Back cover of an indoor robot, for -10 to 50 °C; 2,000 a year. Datum: body axis and floor, this side toward +y.

The skin's radius is 213 above 560 mm and flares to 233 at 287. A scanner looks out below 287; only near x = ±54, between y = 120 and 124, and within 18 mm of the side seams may anything hang lower. At x = ±54 a frame channel faces outward at y = 120, with M4 nuts at 268; their screws bear on washers 12 mm wide and 1 thick.

The upper edge follows a plastic shield: 864 at the side seams, 882 at its crests, 715 in the middle. An aluminium plate at y = 175.5 hangs on that shield, which is fixed to the frame at 898; its 4.2 mm screws point outward at (±70, 695).

At y = 0 it meets covers 3 mm thick. Their ribs, up to 2 high, reach in behind this wall at 330, 440, 570, 660, 745 and 830. The joint mustn't gape under 75 N.

From the tabs at 268 to the shield's fixing at 898 is 630 mm, of which the aluminium plate spans 81, from 695 to 776. The other 549 mm is plastic, and grows about 549 × 0.00007 × 30 = 1.2 mm more than the frame when it warms by 30 degrees. Two round holes would bow the cover. So the lower tabs have upright slots, 8.2 by 5.2, which give an M4 screw 2.1 mm each way.

It is one ABS moulding with a 3.5 mm wall, drawn outward. The roof over the scanner slopes by 1 degree for release, and the two tabs hang from its inner edge, 3 mm thick against the channel.

Along each side seam six ribs reach 8 mm past y = 0, behind the neighbours' walls. They stand 14 mm above those covers' own ribs, so the two sets interlock and neither wall can step out. Two bosses at 695 take the upper screws. Level ribs at 400, 500 and 640 stiffen the large back.

The model, in build123d:

```python
"""Rear shell."""

from math import cos, degrees, radians, sin, sqrt, tan
from build123d import *

WALL, REAR_WALL, SEAM, BOND, DRAFT = 3, 3.5, 0.5, 0.1, 1
RING_TOP = 226
BODY_R, FLARE_Z, FLARE_R = 213, 560, 1870
RECESS_TOP = 287
RECESS_CORNER = 16
RECESS_BACK, RECESS_FLAT, RECESS_ANGLE = 120, 75, 35.5  # the walls of the scanner's blind sector
TAB_X, TAB_Z, TAB_W = 54, 268, 24
COLLAR_LINE = [(86, 860), (100, 873), (112, 882), (122, 873), (131, 847), (140, 804), (149, 758), (159, 730), (170, 718), (180, 715)]
SONAR_Z = 776
SHELL_FINGERS, CHEEK_FINGERS, FINGER_STEP, FINGER_REACH, FINGER_PLAY = (330, 440, 570), (660, 745, 830), 14, 8, 0.3
PLATE_Z = 304
BOSS_D, PILOT_D, TAPPING_CLEAR = 8.4, 3.3, 5.2  # for 4.2 tapping screws
SENSOR_Y = 175.5
FASCIA_BOSSES, REAR_BOSSES = ([(x, SENSOR_Y, z) for x in (-70, 70)] for z in (SONAR_Z, 695))


def around(r, angle, z=0):
    """A point at a radius from the body's axis."""
    return Vector(r * sin(radians(angle)), -r * cos(radians(angle)), z)


def flare(z, inset=0):
    """(r, z) on the body's skin."""
    return (BODY_R + FLARE_R - sqrt(FLARE_R ** 2 - max(FLARE_Z - z, 0) ** 2) - inset, z)


def figure(*points):
    """A face bounded by lines; a list of three points is an arc, and a third number rounds that corner."""
    runs = [p if isinstance(p, list) else [p[:2]] for p in points]
    with BuildSketch() as sketch:
        with BuildLine():
            for run, following in zip(runs, runs[1:] + runs[:1]):
                if len(run) == 3:
                    ThreePointArc(*run)
                if (Vector(run[-1]) - Vector(following[0])).length > 1e-6:
                    Line(run[-1], following[0])
        make_face()
        for p in points:
            if isinstance(p, tuple) and len(p) == 3:
                fillet(sketch.vertices().sort_by_distance(p[:2])[0], p[2])
    face = sketch.face()
    return face if face.normal_at().Z > 0 else -face


def turned(*points, start=0, end=360):
    """A profile of (r, z) revolved about z between two angles."""
    with BuildPart() as body:
        with BuildSketch(Plane((0, 0, 0), around(1, start), around(1, start - 90))):
            add(figure(*points))
        revolve(axis=Axis.Z, revolution_arc=end - start)
    return body.part


def prism(face, plane, start, end, taper=0):
    """A flat shape extruded between two offsets of a plane."""
    with BuildPart() as body:
        with BuildSketch(plane.offset(start)):
            add(face)
        extrude(amount=end - start, taper=taper)
    return body.part


def across(*points, half=300):
    """An outline of (y, z) extruded through the width of the robot."""
    return prism(figure(*points), Plane.YZ, -half, half)


def pin(at, way, d, length, draft=0.0):
    """A round pin from a point; a positive draft widens it on its way."""
    plane = Plane(at, z_dir=way)
    if draft:
        return Solid.make_cone(d / 2, d / 2 + length * tan(radians(draft)), length, plane)
    return Solid.make_cylinder(d / 2, length, plane)


def bosses(points, way, inside, d=BOSS_D, bore=PILOT_D):
    """Screw bosses from their seats to the wall, cored down to it; inside(inset) is the body under the skin."""
    root, floor = inside(WALL / 2), inside(WALL + 0.7)
    return [(pin(p, way, d, 60, 0.6) & root) - (pin(p, way, bore + 0.1, 60, -0.55) & floor) for p in points]


def stations(line, count=48):
    """Stations along a line on the skin: for each the point on the body's axis at its height, the way out of the body and the way across the line."""
    path = Edge.make_spline([Vector(BODY_R * radians(angle), z) for angle, z in line])
    for k in range(count + 1):
        at, way = path @ (k / count), path % (k / count)
        angle = degrees(at.X / BODY_R)
        yield Vector(0, 0, at.Y), around(1, angle), around(-way.Y, angle + 90, way.X)


def trimmed(body, line, first, second, upper=False):
    """What lies below (or above) the ruled face that two (offset, radius) points sweep along a line on the skin."""
    rails = [[at + out * r + side * u for at, out, side in stations(line)] for u, r in (first, second)]
    knife = Face.make_surface_from_curves(*(Edge.make_spline(rail, parameters=list(range(len(rail)))) for rail in rails))
    return max(body.split(knife, Keep.ALL), key=lambda part: part.center().Z * (1 if upper else -1))


def rib(z, r, half):
    """A level stiffening rib inside the -y half of a wall of radius r."""
    return turned((r - 2, z - 1.05), (r - 2, z + 1.05), (r - 8, z + 0.65), (r - 8, z - 0.65), start=-half, end=half)


COLLAR = COLLAR_LINE + [(360 - angle, z) for angle, z in COLLAR_LINE[-2::-1]]
SENSOR_HALF_PLANE = Plane.ZX.offset(SEAM / 2)


def trunk(inset, low=RING_TOP - 20, high=930, seam=180):
    """The flared body under the skin."""
    return turned((0, low), [flare(low, inset), flare((low + FLARE_Z) / 2, inset), flare(FLARE_Z, inset)], flare(high, inset), (0, high), start=seam, end=seam + 360)


def finger(z, neighbour):
    """A level rib that reaches across the right side seam and lies behind the next cover's wall; those of the two covers alternate."""
    skin, seam = flare(z)[0], -SEAM / 2
    inner, outer = skin - 8, skin - neighbour - FINGER_PLAY
    plan = figure((inner - 1.2, -60), (skin, -60), (skin, seam), (outer, seam), (outer - 0.1, FINGER_REACH - 3), (outer - 1.8, FINGER_REACH), (inner, FINGER_REACH))
    return prism(plan, Plane.XY, z - 2, z + 2) & across((-60, z - 1.4), (FINGER_REACH, z - 0.75), (FINGER_REACH, z + 0.75), (-60, z + 1.4)) & trunk(WALL / 2)


def fingers(levels, neighbour):
    right = [finger(z, neighbour) for z in levels]
    return right + [one.mirror(Plane.YZ) for one in right]


def blind_sector(shift=0):
    """In plan, what lies behind the walls of the scanner recess."""
    y = RECESS_BACK + shift
    far = y - (300 - RECESS_FLAT) * tan(radians(RECESS_ANGLE))
    return figure((-300, -300), (300, -300), (300, far), (RECESS_FLAT, y), (-RECESS_FLAT, y), (-300, far))


def rear_body(inset):
    """The body all round, above the roof of the scanner recess."""
    roof = Plane((0, 0, RECESS_TOP + inset), z_dir=(0, -sin(radians(DRAFT)), cos(radians(DRAFT))))
    with BuildPart() as body:
        add(trunk(inset, seam=0))
        split(bisect_by=roof)
    return body.part


low = RECESS_TOP - RECESS_CORNER
with BuildPart() as shell:
    add(rear_body(0))
    add(rear_body(REAR_WALL), mode=Mode.SUBTRACT)
    add(prism(blind_sector(), Plane.XY, low, PLATE_Z) & trunk(REAR_WALL + 0.2, seam=0), mode=Mode.SUBTRACT)
    corner = across((0, low), [(1.5, low), (6.2, low + 11.5), (RECESS_CORNER + 1.5, RECESS_TOP + 0.6)], (RECESS_CORNER + 1.5, RECESS_TOP + 2), (0, RECESS_TOP + 2))
    add((trunk(0, seam=0) - trunk(WALL, seam=0)) & corner)
    split(bisect_by=SENSOR_HALF_PLANE)
    add(trimmed(shell.part, COLLAR, (BOND - SEAM, BODY_R - 8), (BOND - SEAM, BODY_R + 5)), mode=Mode.REPLACE)
    for x in (-TAB_X, TAB_X):
        w, top = TAB_W / 2, RECESS_TOP + 4
        add(prism(figure((x - w + 1, TAB_Z - 9, 3), (x + w - 1, TAB_Z - 9, 3), (x + w, top), (x - w, top)), Plane.XZ, -RECESS_BACK - WALL, -RECESS_BACK))
    with BuildSketch(Plane.XZ.offset(-RECESS_BACK)):  # slots let the shell grow with heat
        with Locations((-TAB_X, TAB_Z), (TAB_X, TAB_Z)):
            SlotOverall(TAPPING_CLEAR + 3, TAPPING_CLEAR, rotation=90)
    extrude(amount=-WALL, mode=Mode.SUBTRACT)
    add([one.rotate(Axis.Z, 180) for one in fingers([z + FINGER_STEP for z in SHELL_FINGERS + CHEEK_FINGERS], WALL)])
    add(bosses(REAR_BOSSES, (0, 1, 0), rear_body))
    add([rib(z, flare(z)[0], 72).rotate(Axis.Z, 180) for z in (400, 500, 640)])

result = shell.part
```
